Dirt must not rise between a linear guide carriage and the lower flank of its rail, which slopes at 45 degrees from 12 mm out, 10.5 up to 17 out, 5.5 up, measured from the rail's middle plane and the bed. The seal is carried by a steel strip whose underside is 8.7 up, from 17.3 to 21.3 out; the strip's outer half must stay bare because it runs in slots, and nothing may hang below 7.5 up. The carriage's end seals stand 124 mm apart, it travels at up to 2 m/s in grease and coolant and should move easily by hand, and 120,000 seals are needed a year.

There are only 1.2 mm of height under the strip, so the seal is a flat tongue of nitrile rubber, 1 mm thick, vulcanised to the strip's inner 2 mm. It ends 0.2 mm above the limit.

From the strip's edge the lip reaches 3.2 mm inward, thinning to 0.7 mm, so that it bends easily. At 8 mm up the flank is 14.5 mm out and the lip's free edge 14.1 mm. That is 0.3 mm of interference square to the flank, enough to stay in touch with a light drag.

The length is the full 124 mm, so that the rubber closes against both end seals and leaves no gap at the corners. The section is the same all along, which keeps the mould simple, and the strip's bare edge locates it there.

The model, in CadQuery:

```python
"""Side seal. Bonded under the inner half of its strip; its lip bears on the flare above the rail's foot."""

from math import radians, sin
import cadquery as cq

RAIL_W = 34
WAIST_W = 24
FOOT_H = 5.5
BODY_L = 100
REBATE_Z = 9.7
CAP_T = 12
CORE_T = 1
STRIP_W, STRIP_X, RUBBER_T, TIP_T, SIDE_GRIP = 4, 19.3, 1, 0.7, 0.3
FLARE_Z = FOOT_H + (RAIL_W - WAIST_W) / 2
SIDE_SEAL_L = BODY_L + 2 * CAP_T  # from end seal to end seal
STRIP_Z = REBATE_Z - CORE_T

under, tip_z = STRIP_Z - RUBBER_T, STRIP_Z - TIP_T
tip = WAIST_W / 2 + FLARE_Z - tip_z - SIDE_GRIP / sin(radians(45))
seal = (
    cq.Workplane("XZ")
    .polyline([(STRIP_X, under), (STRIP_X, STRIP_Z), (tip, STRIP_Z), (tip, tip_z), (STRIP_X - STRIP_W / 2, under)])
    .close()
    .extrude(SIDE_SEAL_L / 2, both=True)
)

result = seal
```
